This arm carries one rotor of a 450 kg drone, with the rotor's drive shaft turning inside. Measure from its root end.

A gearbox plug of 76.3 mm diameter enters each end by 71 mm and has four M6 threads 64 mm in, 20 degrees either side of top and bottom. The plugs' flanges are 1,064 mm apart. A body clamp, 80 mm in bore and 20 mm wide, grips at 247 mm, and a duct saddle of the same bore at 505 mm. The mast stands 1,127 mm out and lifts up to 1.6 kN.

Inside, a coupling 68 mm across begins at 73 mm; it must be guided onto its spline by hand as the arm goes on, and inspected later. Needed: 48 a year.

The worst bending is at the clamp: 1.6 kN on an 880 mm lever is 1.4 kN m. A tube of 80 x 2 mm has 9,300 mm³ of section modulus, so it sees 151 MPa. 7075-T6 yields at about three times that, a margin I want where every blade passage shakes the part.

Its 76 mm bore clears the coupling by 4 mm all round. The plugs need a truer fit than drawn tube gives, so both ends are reamed to 76.5 mm, 75 mm deep.

Two 24 mm windows at 93 mm give access to the coupling. They are on the front and rear sides, where lift causes no bending stress. The eight screw holes, 6.4 mm, lie near the ends, where bending is low.

Sawing to 1,064 mm, reaming and drilling are all the cutting; then it is painted.

The part in build123d (millimetres):

```python
"""Arm tube. z runs outward from the centre of the root gearbox, so the root end is at z = 63; y is up."""

import math
from collections import namedtuple
from build123d import *

ARM = 1190  # centre of the root gearbox to mast
SPLINES, SPLINE_ROOT, SPLINE_WIDE, SPLINE_PLAY = 6, 21, 5, 0.14  # ISO 14 6 x 21 x 25, centred on its outside, with a sliding fit on its flanks
Key = namedtuple("Key", "wide high long sunk")
KEY = Key(8, 7, 90, 4)
LARGE_KEY = Key(12, 8, 56, 5)
FLANGE = 63
ARM_D = 80
ARM_WALL = 2
ARM_SCREW = 127
ARM_BORE = 76.5  # both ends are reamed for the gearbox plugs
QUILL_END = 134
COUPLING_AT = 136
PITCH = {3: 0.5, 4: 0.7, 5: 0.8, 6: 1, 8: 1.25, 10: 1.5, 12: 1.75}
SINK = 13.5
UP = (0, 0, 1)
DOWN = (0, 0, -1)
Bore = namedtuple("Bore", "at along d depth kind", defaults=["through"])  # kind: through, sunk, blind, reamed, tapped (blind) or nut (tapped through)


def sin(angle):
    return math.sin(math.radians(angle))


def cos(angle):
    return math.cos(math.radians(angle))


def polar(r, angle):
    return r * cos(angle), r * sin(angle)


def facing(at, along):
    return Location(Plane(at, z_dir=along))


def polygon(points):
    return Face(Wire.make_polygon(points))


def half_section(profile):
    """The face that a table of radius and height gives, ready to revolve about z."""
    return polygon([(r, 0, z) for r, z in profile])


def ring(bore, outside, low, high):
    return [(bore / 2, low), (outside / 2, low), (outside / 2, high), (bore / 2, high)]


def cut_holes(holes):
    tools = []
    for at, along, d, depth, kind in holes:
        core, deep = (d - PITCH[d], depth + 3 * PITCH[d]) if kind == "tapped" else (d, depth)
        point = [(core / 2, depth)] * (kind == "tapped") + [(core / 2, deep)] * (kind == "tapped") + [(0, deep + 0.3 * core * (kind in ("tapped", "blind")))]
        mouth = [(SINK / 2 + 1, -1), (d / 2, (SINK - d) / 2)] if kind == "sunk" else [(d / 2, -1)]
        tools.append(facing(at, along) * Solid.revolve(half_section([(0, -1), *mouth, (d / 2, depth)] + point), 360, Axis.Z))
    add(tools, mode=Mode.SUBTRACT)


def key_of(shaft):
    return KEY if shaft <= 30 else LARGE_KEY


def slot(long, wide):
    half, r = (long - wide) / 2, wide / 2
    return Wire([Edge.make_line((-half, s * r), (half, s * r)) for s in (1, -1)] + [Edge.make_three_point_arc((s * half, r), (s * (half + r), 0), (s * half, -r)) for s in (1, -1)])


def key_solid(z, shaft):
    """A parallel key, or its seat, on the +x side of a shaft."""
    key = key_of(shaft)
    return Solid.extrude(Plane((shaft / 2 - key.sunk, 0, z), x_dir=UP, z_dir=(1, 0, 0)) * Face(slot(key.long, key.wide)), (key.high, 0, 0))


SPLINE_GAPS = [360 * (k + 0.5) / SPLINES for k in range(SPLINES)]
SPLINE_FLOOR, SPLINE_HALF = polar(SPLINE_ROOT / 2, SPLINE_GAPS[0] - math.degrees(math.asin((SPLINE_WIDE - SPLINE_PLAY) / SPLINE_ROOT)))


def spline_gaps(low, high, deep=6.5):
    """The gaps of a splined shaft, full between two places and running out beyond them."""
    floor, flare = Plane((SPLINE_FLOOR, 0, (low + high) / 2), x_dir=UP, z_dir=(1, 0, 0)), deep * sin(SPLINE_GAPS[0]) / cos(SPLINE_GAPS[0])
    gap = Solid.make_loft([floor.offset(rise) * slot(high - low + 2 * half, 2 * half) for rise, half in ((0, SPLINE_HALF), (deep, SPLINE_HALF + flare))], ruled=True)
    return [gap.rotate(Axis.Z, angle) for angle in SPLINE_GAPS]


def turned(profile, holes=(), keys=(), splines=()):
    with BuildPart() as piece:
        revolve(half_section(profile), Axis.Z)
        if holes:
            cut_holes(holes)
        for z, shaft in keys:
            add(key_solid(z, shaft), mode=Mode.SUBTRACT)
        for low, high in splines:
            add(spline_gaps(low, high), mode=Mode.SUBTRACT)
    return piece.part


ARM_SCREW_ANGLES = (70, 110, 250, 290)
ARM_SOCKETS = [Bore((0, 0, z), along, ARM_BORE, QUILL_END - FLANGE + 4, "reamed") for z, along in ((FLANGE, UP), (ARM - FLANGE, DOWN))]
ARM_HOLES = [Bore((*polar(ARM_D / 2, a), z), (*polar(-1, a), 0), 6.4, 4) for z in (ARM_SCREW, ARM - ARM_SCREW) for a in ARM_SCREW_ANGLES]
ARM_WINDOWS = [Bore((s * ARM_D / 2, 0, COUPLING_AT + 20), (-s, 0, 0), 24, 6) for s in (1, -1)]  # the root coupling is guided onto its spline, and inspected, through these
d = ARM_D
wall = ARM_WALL
low = FLANGE
high = ARM - FLANGE
holes = ARM_SOCKETS + ARM_HOLES + ARM_WINDOWS

result = turned(ring(d - 2 * wall, d, low, high), holes)
```
